Please design the rocker that closes and opens the contact arm in one pole of a 600 V DC breaker.

Datum, mm: its 2 mm pivot pin, X along the pole, Y away from the rail, Z from the pole's middle; contacts open. It turns 27 degrees anticlockwise to close.

- **Latch pin:** 1.5 diameter, held at (0.8, 10.2). The latch turns on it at Z -4 to -1.
- **Contact arm:** same pivot, 4 wide, 1.5 thick, centred on Z 0, leaning 18.5 degrees towards -X. Its spring, 3.4 diameter and 6 long, presses its -X edge 9.5 from the pivot, with an estimated 8.8 N once closed.
- **Opening spring:** 3.6 diameter, pushes towards +X at Y 5, Z 3, with about 13 N once closed.
- **Housing stop:** X 2.6, Y 4.5 to 6.3, Z above 1.8.
- **Trip lever:** same pivot, Z -4 to -1. Its 2.2 mm spring stands on this part at (5.3, -2.2); its 3.9 mm boss at (4.9, -5.6), Z -6.6 to 6.6, stops against it.
- **Window:** X -2.1 to 0.5, beyond radius 13.1; shows red when closed.
- **Flag:** green, held on the latch pin against this part's face at Z 4.2. It covers the pin's boss 0.9 thick, out to radius 12.7, and shows in the window when open.

600,000 a year.

Several neighbours meet here at different depths, and live copper is one of them. A single insulating moulding therefore carries every seat. PBT-GF30 V0 takes up little water, so its bores keep their size, and its red colour serves as the on signal.

The body is a 2.4 mm plate beside the contact arm, at Z 1.8 to 4.2. Most of the seats reach across from it.

- **Latch pin:** a boss gives its 1.485 mm hole 5 mm of grip.
- **Opening:** a 1.2 mm lug bears on the arm's edge, so the opening spring pulls the arm off directly. A pad braces the lug.
- **Contact spring:** it sits in a 3.6 mm pocket. The pocket's 1.3 mm back wall stands out from the plate, and 8.8 N acting 1.8 mm out gives 8.8 x 1.8 / (5.4 x 1.3² / 6) = 10 MPa.
- **Trip lever:** its spring seat and stop are both here, so it rides along and stays set.
- **Signal:** a rim at radius 12.7 mm, from 57 to 78 degrees, turns under the window on closing.

CAD program (OpenSCAD, mm):

```openscad
// Carrier.

$fn = 192;
eps = 0.01;

POLE = 18;
DRAFT = 0.5;
SIDE = POLE / 2;
PIN_D = 2;
SMALL_PIN_D = 1.5;
PLAY = 0.2;
TIGHT = 0.015;
LEVER_Z = [-4, -1];
CARRIER_Z = [1.8, 4.2];
HUB_Z = 5.8;
LEVER_MID = (LEVER_Z[0] + LEVER_Z[1]) / 2;
CARRIER_MID = (CARRIER_Z[0] + CARRIER_Z[1]) / 2;
LATCH_PIN_R = 10.2;
LATCH_PIN_ANGLE = 85.5;
LATCH_BOSS_R = 1.6;
LATCH_PIN = turned([LATCH_PIN_R, 0], LATCH_PIN_ANGLE);
LATCH_ANGLE = -49;
LATCH_RESET = 20;
COUPLER_R = 7.4;
COUPLER_ANGLE = -49;
COUPLER_BOSS_R = 1.95;
COUPLER_AT = turned([COUPLER_R, 0], COUPLER_ANGLE);
FLAG_T = 0.9;
ON_FIELD = [57, 78];
FIELD_Z = 0.7;
FLAG_R = LATCH_PIN_R + LATCH_BOSS_R + FLAG_T;
CARRIER_EDGES = [-1.6, 2.6];
ARM_SWING = 18.5;
ARM_T = 1.5;
ARM_HALF = 2;
ARM_SPRING_Y = -9.5;
OPENING_Y = 5;
CONTACT_SPRING = [0.5, 3.4, 5, 7.1, 6];
TRIP_SPRING_AT = [5.3, -2.2];

left = CARRIER_EDGES[0];
right = CARRIER_EDGES[1];
seat = -ARM_HALF - CONTACT_SPRING[4];
low = ARM_SPRING_Y - 2.7;
high = ARM_SPRING_Y + 2.7;
x = TRIP_SPRING_AT[0];
y = TRIP_SPRING_AT[1];
stop = COUPLER_AT[1] + COUPLER_BOSS_R;
lug = [ARM_HALF, -8.5, ARM_HALF + 1.2, -4.5];
skirt = [
    for (corner = [
        [-3, -2, 1], [seat + 1, high], [seat - 1.3, high, 1], [seat - 1.3, low, 1.5],
        [-3, low, 1], [lug[2], -9], [lug[2], -1.5]
    ]) turned(corner, -ARM_SWING)
];

// A corner [x, y] or [x, y, radius] turned about zero.
function turned(p, angle) = [
    p[0] * cos(angle) - p[1] * sin(angle),
    p[0] * sin(angle) + p[1] * cos(angle),
    if (len(p) == 3) p[2]
];

function xy(p) = [p[0], p[1]];
function unit(v) = v / norm(v);

// The arc that rounds corner p between its neighbours a and b.
function arc(a, p, b, r) =
    let (
        u = unit(a - p),
        v = unit(b - p),
        half = acos(u * v) / 2,
        centre = p + unit(u + v) * r / sin(half),
        first = p + u * r / tan(half) - centre,
        start = atan2(first[1], first[0]),
        sweep = sign(cross(v, u)) * (180 - 2 * half),
        steps = max(2, ceil($fn * abs(sweep) / 360))
    )
    [for (i = [0 : steps])
        centre + r * [cos(start + sweep * i / steps), sin(start + sweep * i / steps)]];

// A polygon; corners with a third number are rounded to that radius.
module outline(corners) {
    n = len(corners);
    polygon([
        for (i = [0 : n - 1])
            let (p = corners[i])
            each len(p) == 3
                ? arc(xy(corners[(i + n - 1) % n]), xy(p), xy(corners[(i + 1) % n]), p[2])
                : [p]
    ]);
}

module block(x0, y0, x1, y1) {
    translate([x0, y0]) square([x1 - x0, y1 - y0]);
}

module sector(radius, start, end) {
    steps = ceil($fn * (end - start) / 360);
    polygon([
        [0, 0],
        for (i = [0 : steps])
            let (a = start + (end - start) * i / steps)
            radius * [cos(a), sin(a)]
    ]);
}

// A part of a ring, between two angles.
module band(inner, outer, start, end) {
    difference() {
        sector(outer, start, end);
        circle(inner);
    }
}

// Extrudes a convex shape from Z = start to Z = end, narrowing by draft.
// Its root reaches eps behind start.
module prism(start, end, draft = DRAFT) {
    height = abs(end - start);
    translate([0, 0, start])
        mirror([0, 0, end < start ? 1 : 0])
            hull() {
                translate([0, 0, -eps])
                    linear_extrude(eps) children();
                translate([0, 0, height - eps])
                    linear_extrude(eps) offset(delta = -height * tan(draft)) children();
            }
}

module plate() {
    translate([0, 0, CARRIER_Z[0]])
        linear_extrude(CARRIER_Z[1] - CARRIER_Z[0]) {
            outline(concat(skirt, [
                [x - 2, stop], [x + 2.1, stop], [x + 2.1, y + 0.8],
                [right, 3.2, 2.5], [right, 10], [left, 10], [left, 2]
            ]));
            circle(3);
            translate(LATCH_PIN) circle(LATCH_BOSS_R);
            band(8.6, FLAG_R - FLAG_T, ON_FIELD[0], LATCH_PIN_ANGLE);
        }
}

// the field that shows when on
module field() {
    difference() {
        for (end = [CARRIER_Z[1], FIELD_Z])
            prism(CARRIER_MID, end) sector(FLAG_R, ON_FIELD[0], ON_FIELD[1]);
        for (end = [CARRIER_Z[1] + eps, FIELD_Z - eps])
            prism(CARRIER_MID, end, -DRAFT) circle(FLAG_R - 1.2);
    }
}

// the contact spring's seat
module contact_spring_seat() {
    difference() {
        prism(CARRIER_Z[0], -1.9)
            outline([
                [seat - 1.3, low, 1.5], [seat + 1, low],
                [seat + 1, high], [seat - 1.3, high, 1]
            ]);
        prism(CARRIER_Z[0] + eps, -1.9 - eps, -DRAFT)
            block(seat, low + 0.9, seat + 2, high - 0.9);
    }
}

difference() {
    union() {
        plate();
        field();
        translate([0, 0, ARM_T / 2 + 0.1])
            cylinder(r = 2.3, h = HUB_Z - ARM_T / 2 - 0.1);

        prism(CARRIER_Z[0], LEVER_Z[1] + PLAY)
            translate(LATCH_PIN) circle(LATCH_BOSS_R);
        rotate(-ARM_SWING) {
            // lifts the contact arm
            prism(CARRIER_Z[0], LEVER_Z[1] + PLAY)
                block(lug[0], lug[1], lug[2], lug[3]);
        }

        // stops the lifted latch
        prism(CARRIER_Z[0], LEVER_MID)
            translate(LATCH_PIN)
                rotate(LATCH_ANGLE + LATCH_RESET)
                    polygon([[2.2, 1.9], [4.6, 1.9], [4.6, 2.9], [2.2, 2.7]]);

        rotate(-ARM_SWING) {
            // a pad that steadies the arm and braces its lug
            translate([0, 0, ARM_T / 2 + PLAY])
                linear_extrude(CARRIER_MID - ARM_T / 2 - PLAY)
                    block(0, lug[1], lug[2], lug[3]);
            contact_spring_seat();
        }

        // the trip spring's seat and the trip lever's stop
        prism(CARRIER_Z[0], LEVER_Z[0] + PLAY) block(x - 2, stop, x + 2.1, y);
        prism(CARRIER_Z[0], LEVER_Z[0] + PLAY) block(x + 1.2, stop, x + 2.1, y + 0.8);

        // the opening spring's spigot
        translate([left - 1.2, OPENING_Y, CARRIER_MID])
            rotate([0, 90, 0])
                cylinder(r = 1.1, h = 1.2 + eps);
    }

    translate([0, 0, -SIDE]) {
        cylinder(d = PIN_D + PLAY, h = 2 * SIDE);
        translate(LATCH_PIN) cylinder(d = SMALL_PIN_D - TIGHT, h = 2 * SIDE);
    }
}
```
